Holds a small gearmotor down in the base of a toy robot. Datum: the motor's flat top, midway between two screw posts; +x points to the wheel, z up.
- Motor: 12 wide, 10 high, from x −7.7 to its faceplate at 18.3. From x 9.3 its gears are open at the top and sides, between brass plates; a free gap between two plates runs from x 10.1 to 12.4.
- Posts: y ±8.5, 4.4 across, tops at z −0.15, for 2.2 × 8 tapping screws.
- Cheeks of the base stand beside the motor up to z −5.2.
- The base's side wall starts at x 16.9 and passes 0.15 above the motor.
- The wheel can be pushed up with 30 N at x 25, and pulled outward.
- Loose wires and grit must stay out of the gears.
- 40,000 a year; the same part must serve both sides.

Three jobs fall to one small part: clamp, gear cover and end stop. An ABS moulding does all three with no further work.

The plate is 2.2 thick and reaches from x −4.5 to 16.3, 0.6 short of the wall. Since the posts end 0.15 below the motor's top, the screws pull the plate tight on the motor before it can touch them. Under a hard push at the wheel the plate gives a little, until the wall above the nose takes over.

Skirts 1.2 thick hang beside the gears to z −4.7, ending 0.5 above the base's cheeks, so the sides are closed but for that slit and the last 0.65 before the wall. They also stiffen the plate. The robot's wires are 0.9 to 1.1 thick: skirts that stopped at x 15.3 would leave an opening of 1.6, and a loose wire could get through it to the gears. So they run on to x 16.25, as far as the plate covers their drafted roots; that leaves slits of at most 0.65, too narrow for a wire or coarse grit.

A key 0.8 deep and 2 wide drops into the 2.3 gap between the brass plates, and stops the motor from being pulled out with its wheel. Its tip has 0.15 free on each side, so the motor is slid lengthwise until the key drops in; the flanks lean 5°, only 0.07 a side, which eases it home.

The part is symmetrical about the motor's axis; turned round, it fits the other side.

The model, in CadQuery:

```python
"""Motor saddle."""

import math
import cadquery as cq

FINE_DRAFT = 0.5
RIB = 1.2
WHEEL_D = 34
AXLE_Z = WHEEL_D / 2
MOTOR_WIDE = 12
MOTOR_HIGH = 10
GEARBOX_LONG = 9
PLATE, MID_PLATE = 0.8, 5.9  # gearbox plates; the middle one ends this far behind the face
MOTOR_FACE_X = 42.3
MOTOR_PLAY = 0.15
MOTOR_TOP = AXLE_Z + MOTOR_HIGH / 2
CRADLE_TOP = AXLE_Z - 0.2
SADDLE_X, SADDLE_THICK, SADDLE_SCREW_X, SADDLE_SCREW_Y = (19.5, 40.3), 2.2, 24, 8.5
SCREW = (2.2, 8, 1.8, 2.4, 4.5)
SIDES = (-1, 1)  # the two sides of the motor, toward -y and +y


def block(x, y, wide, deep, root, tip, draft=FINE_DRAFT):
    """A drafted rib or notch, wide by deep at its tip."""
    more = 2 * abs(tip - root) * math.tan(math.radians(draft))
    plane = cq.Plane(origin=(x, y, root), xDir=(1, 0, 0), normal=(0, 0, tip - root))
    return cq.Workplane(plane).rect(wide + more, deep + more).extrude(abs(tip - root), taper=draft)


def make_motor_saddle():
    """Its origin lies on the motor's top, between the screws; +x points to the wheel."""
    start, end = (x - SADDLE_SCREW_X for x in SADDLE_X)
    face, cheek = MOTOR_FACE_X - SADDLE_SCREW_X, MOTOR_WIDE / 2 + MOTOR_PLAY + RIB / 2 + 0.05
    ears = (
        cq.Workplane("XY")
        .slot2D(2 * SADDLE_SCREW_Y + SCREW[4] + 0.1, SCREW[4] + 0.1, 90)
        .extrude(SADDLE_THICK)
    )
    saddle = (
        cq.Workplane("XY", origin=(start, 0, 0))
        .box(end - start, 2 * cheek + RIB + 0.4, SADDLE_THICK, centered=(False, True, False))
        .edges("|Z")
        .fillet(0.2)  # the corners cover the skirts' ends
        .union(ears)
        .faces(">Z")
        .workplane(origin=(0, 0, 0))
        .pushPoints([(0, s * SADDLE_SCREW_Y) for s in SIDES])
        .hole(SCREW[3])
    )
    # Skirts over the open gears, which run on to the plate's end to keep wires out, and the key between the gearbox's middle and rear plates
    for s in SIDES:
        saddle = saddle.union(
            block((4 + end - 0.05) / 2, s * cheek, end - 4.05, RIB, 0, CRADLE_TOP + 0.5 - MOTOR_TOP)
        )
    gap = GEARBOX_LONG - PLATE - MID_PLATE
    return saddle.union(block(face - MID_PLATE - gap / 2, 0, gap - 0.3, 2 * cheek, 0, -0.8, 5))


result = make_motor_saddle()
```
